- Hinge pin for a boom that swings some 48 degrees, four times a minute.
- It passes through two aluminium plates, each 12.7 mm thick and bored 16 mm, with inner faces 126.6 mm apart.
- Between them a link turns on two plastic bushes of 16 mm bore, each 12 mm long. The bushes' outer faces are 126 mm apart, and this 0.6 mm of end float must remain.
- An M12 lock nut, 14.4 mm high, on a 2.5 mm washer holds the pin.
- Load: 5 kN across the pin, shared by both bushes.
- Cement slurry reaches it, and rust would wear the bushes.
- The pin must come out with ordinary spanners. 160 a year.

Slurry and plastic bushes ask for a surface that stays smooth without a coating, so the pin is stainless 303, which also turns well.

Each bush's middle is 12.65 mm inside the plate's, so the pin bends with 2,500 N x 12.65 mm = 31.6 N m. At 15.96 mm diameter that is 79 MPa.

The shank is 152 mm long, the same as the plates' grip. The nut therefore tightens the washer on the shoulder and leaves the plates where they stand, with all 0.6 mm of end float. A shank 0.2 mm shorter would let the nut clamp the plates, but it would draw them in by as much and leave only 0.4 mm.

A short 12 mm land beyond the shoulder centres the washer. Then come a relief and the M12 thread, which ends 5 mm past the nut. The head is 22 mm across and 6 mm high, with two flats at 19 mm for a spanner.

CAD program (build123d, mm):

```python
"""Boom pin."""

from build123d import *

T13 = 12.7
PIN_D = 16
PIN_FLATS = 19
CHEEK_Y = 63.3
LOW = (Align.MIN,) * 3
SIDES = (-1, 1)


def spanner_flats(af, z0, z1):
    for side in SIDES:
        block((-af, af), (side * af / 2, side * af), (z0, z1), Mode.SUBTRACT)


def block(x, y, z, mode=Mode.ADD):
    """A box between the limits x, y and z."""
    with Locations((min(x), min(y), min(z))):
        Box(abs(x[1] - x[0]), abs(y[1] - y[0]), abs(z[1] - z[0]), align=LOW, mode=mode)


def outline(corners, r=0, plane=Plane.XY):
    """A polygon with corners rounded by r, or by a corner's third number."""
    with BuildSketch(plane) as sketch:
        with BuildLine():
            Polyline(*[c[:2] for c in corners], close=True)
        make_face()
        for c in corners:
            if radius := c[2] if len(c) > 2 else r:
                fillet(sketch.vertices().sort_by_distance((*c[:2], 0))[0], radius)
    return sketch.sketch


def turned(profile):
    """A solid of revolution about z through the points (r, z)."""
    revolve(outline(profile, plane=Plane.XZ), Axis.Z)


PIN_GRIP = 2 * (CHEEK_Y + T13)
PIN_SHANK = PIN_GRIP  # the nut tightens the washer on the shoulder, which saves all 0.6 of the bushes' end float
PIN_LAND = PIN_SHANK + 1.5  # centres the washer, ahead of the thread's relief
BOOM_PIN = [(0, 6), (10, 6), (11, 5), (11, 0), (PIN_D / 2 - 0.02, 0), (PIN_D / 2 - 0.02, 0.5 - PIN_SHANK), (PIN_D / 2 - 0.5, -PIN_SHANK), (6, -PIN_SHANK), (6, -PIN_LAND),
            (4.8, -PIN_LAND), (4.8, -PIN_LAND - 3), (6, -PIN_LAND - 3), (6, -PIN_SHANK - 20.8), (4.8, -PIN_SHANK - 22), (0, -PIN_SHANK - 22)]

with BuildPart() as pin:
    turned(BOOM_PIN)
    spanner_flats(PIN_FLATS, 0, 6)

result = pin.part
```
